This member ties together the top of an underwater robot's bow and carries its front lifting handle. Measure from the centreline and forward from the handle. The handle's feet stand at ±66 mm, and its base is fixed at 0 and ±52 mm. Four posts support the member from below, with screws at ±72 and ±85 mm, 69 mm forward, and at ±79 and ±92 mm, 8 mm aft. From above, the shell is screwed to it at ±79 mm, 107 mm forward, and at ±190 mm, 4 mm aft; a removable bridge is screwed on at ±63 mm, 32 mm aft. At its own level lie a camera housing on the centreline, whose vent plug ends 41 mm forward, and two 16 mm lamp barrels at ±62 mm, from 95 mm forward. So do the nozzles of two thrusters, from ±132 mm outward and 40 mm forward, and two foam blocks between 93 and 175 mm off the centreline, from 35 mm aft. The handle lifts 180 N. It works in sea water; 30 are needed a year.

All the joints lie in one plane, so a single flat sheet will do, cut by laser with no bends. Alloy 5052 stands sea water well when anodised.

The handle sets the thickness. Each foot pulls with 90 N, about 15 mm from the nearest post screw. That is 1.4 N m, and even if only 40 mm of the sheet's width carries it, the stress in 3.04 mm is about 22 MPa.

The outline follows the joints. Two arms reach out to the shell's side screws, and two prongs run forward to the nose screws. The prongs begin 72 mm off the centreline, 2 mm clear of the lamp barrels. In the middle the sheet stops 30 mm forward, 11 mm short of the camera's vent plug.

Nine self-clinching M4 nuts take the screws of the shell, the bridge and the handle's base, so nobody has to hold a nut under the sheet. The two in the prongs sit only 6 mm from the tip, 0.9 mm less than such a nut needs at a free edge, and the shell's nose leaves just 0.5 mm ahead of the tips, too little to lengthen the prongs. So each tip is held in a close-fitting steel fixture while its nut is pressed in; left free, it would bulge and the nut would grip less. Both tips have the same shape, so one fixture serves them. The posts and handle feet have plain 4.5 mm holes.

CAD program (CadQuery, mm):

```python
"""Bow frame. x is to port, y aft and z up from its underside; the handle stands at y = -260."""

import cadquery as cq

SHOULDER_SCREW = (190, -256)
BROW_SCREW = (79, -367)
HANDLE_Y = 260
HANDLE_SPAN = 132
HANDLE_BASE_PITCH = 52
SHEET = 3.04
POST_X = 85
POST_Y = 329
POST_END = (0, 13)
BOW_HANDLE_POST = (92, -252)  # they take the vehicle's weight straight to the handles
FRAME_EDGE = [(50, -290), (50, -316), (66, -316), (66, -337), (72, -345), (72, -373), (86, -373), (86, -337), (104, -337), (104, -284), (118, -269), (196, -264), (198, -248), (100, -238), (76, -218), (50, -218), (50, -242)]
BRIDGE_SCREW = (63, -228)
CLINCH = {4: (5.4, 7.9, 2)}  # self-clinching nuts: hole, body, height
CLEAR_4 = 4.5


def mirrored(half):
    """A closed outline from its port half."""
    return [*half, *((-x, y) for x, y in half[::-1])]


def both_sides(points):
    return [(sx * x, y) for x, y in points for sx in (1, -1)]


def post_screws():
    """In the heads of the posts."""
    return both_sides([(x - end, y) for x, y in ((POST_X, -POST_Y), BOW_HANDLE_POST) for end in POST_END])


def shell_screws():
    """Through the top of the shell into the frames."""
    return both_sides([BROW_SCREW, SHOULDER_SCREW])


def handle_base_screws():
    return [(k * HANDLE_BASE_PITCH, -HANDLE_Y) for k in (-1, 0, 1)]


def handle_screws():
    return both_sides([(HANDLE_SPAN / 2, -HANDLE_Y)])


nuts = shell_screws() + both_sides([BRIDGE_SCREW]) + handle_base_screws()  # the prongs' tips are held in a steel fixture while their nuts are pressed in

sheet = cq.Workplane("XY").polyline(mirrored(FRAME_EDGE)).close().extrude(SHEET).edges("|Z").fillet(3)
screw_holes = cq.Workplane("XY").pushPoints(post_screws() + handle_screws()).circle(CLEAR_4 / 2).extrude(SHEET)
nut_holes = cq.Workplane("XY").pushPoints(nuts).circle(CLINCH[4][0] / 2).extrude(SHEET)

result = sheet.cut(screw_holes).cut(nut_holes)
```
